Power, signals and air of a palletizing robot enter through this cover on the rear of its base, which closes an opening 364 mm wide and 136 mm high and meets six M6 tapped holes at 0 and ±200 mm across and ±86 mm up from the opening's middle, on a face 470 × 225 mm. It carries three sockets (bodies 33 × 82 mm, flanges 45 × 116 mm, M4 screws 32 × 103 mm apart), an M16 air fitting, a battery box of 100 × 30 mm outside with its M4 screws 88 mm apart and a lead to the inside 24 mm left of its middle, and a circuit board of 90 × 56 mm inside, with holes 80 × 46 mm apart. Plugs are pushed in and pulled by hand in a dusty hall, and 40 are needed a year.

Everything here is an opening or a hole in a flat cover, so it is laser-cut from sheet. S235 of 4 mm gives an M4 thread more than five turns. The sockets and battery box can then be screwed on from outside, with no nuts behind.

The outline is 440 × 196 mm with 10 mm corners, which covers the opening and leaves at least 12 mm from the screws' centres to the edge. The three sockets stand side by side on the left, 64 mm apart, which leaves 19 mm between their flanges for fingers. The air fitting comes next, low down. On the right the board sits above the battery, so their lead is short. Four 4.2 mm reamed holes take pressed standoffs for the board.

Tapped and reamed holes are drilled in a jig after cutting. The outline and the large openings have their edges broken by 0.3 mm, because hands and cables touch them. The 14 mm hole for the battery's lead has its edges broken by 0.3 mm too, on both sides, because the lead can chafe on sharp ones.

CAD program (CadQuery, mm):

```python
"""Connector plate: x runs across and y up from the opening's middle, and z outward from the base's face.

Only PLATE_SCREWS counts its heights from the base's underside, 110 below that middle.
"""

import cadquery as cq

PLATE_SCREWS = [(x, z) for x in (-200, 0, 200) for z in (24, 196)]
PLATE_W, PLATE_H, PLATE_T = 440, 190, 4  # the connector plate, which is 6 higher than PLATE_H, and what it carries
SOCKETS, SOCKET_SCREWS = [(-158, 0), (-94, 0), (-30, 0)], [(u, v) for u in (-16, 16) for v in (-51.5, 51.5)]
AIR_INLET, BOARD_AT, PACK_AT, PACK_SCREWS, PACK_LEAD = (28, -40), (115, 28), (115, -42), (-44, 44), -24
PACK_HOLE = 14  # for the battery's lead; the only round hole whose edges are broken
BOARD_HOLES = [(u, v) for u in (-40, 40) for v in (-23, 23)]
CLEAR = {3: 3.4, 4: 4.5, 5: 5.5, 6: 6.6, 8: 9, 10: 11, 12: 13.5, 16: 17.5, 20: 22}
SHEET_BREAK = 0.3


def shifted(points, by):
    return [(u + by[0], v + by[1]) for u, v in points]


PLATE_MIDDLE = sum(z for _, z in PLATE_SCREWS) / len(PLATE_SCREWS)
TAPPED = [p for at in SOCKETS for p in shifted(SOCKET_SCREWS, at)] + shifted([(u, 0) for u in PACK_SCREWS], PACK_AT)

sockets = cq.Workplane("XY").pushPoints(SOCKETS).rect(36, 86).extrude(PLATE_T).edges("|Z").fillet(3)

blank = (
    cq.Workplane("XY")
    .box(PLATE_W, PLATE_H + 6, PLATE_T, centered=(True, True, False))
    .edges("|Z")
    .fillet(10)
    .cut(sockets)
    .faces(">Z")
    .workplane(origin=(0, 0, 0))
    .pushPoints([(PACK_AT[0] + PACK_LEAD, PACK_AT[1])])
    .hole(PACK_HOLE)
    .faces("|Z")
    .edges()
    .chamfer(SHEET_BREAK)
)

result = (
    blank.faces(">Z")
    .workplane(origin=(0, 0, 0))
    .pushPoints(shifted(PLATE_SCREWS, (0, -PLATE_MIDDLE)))
    .hole(7)
    .pushPoints([AIR_INLET])
    .hole(CLEAR[16])
    .pushPoints(TAPPED)
    .hole(4)
    .pushPoints(shifted(BOARD_HOLES, BOARD_AT))
    .hole(4.2)
)
```
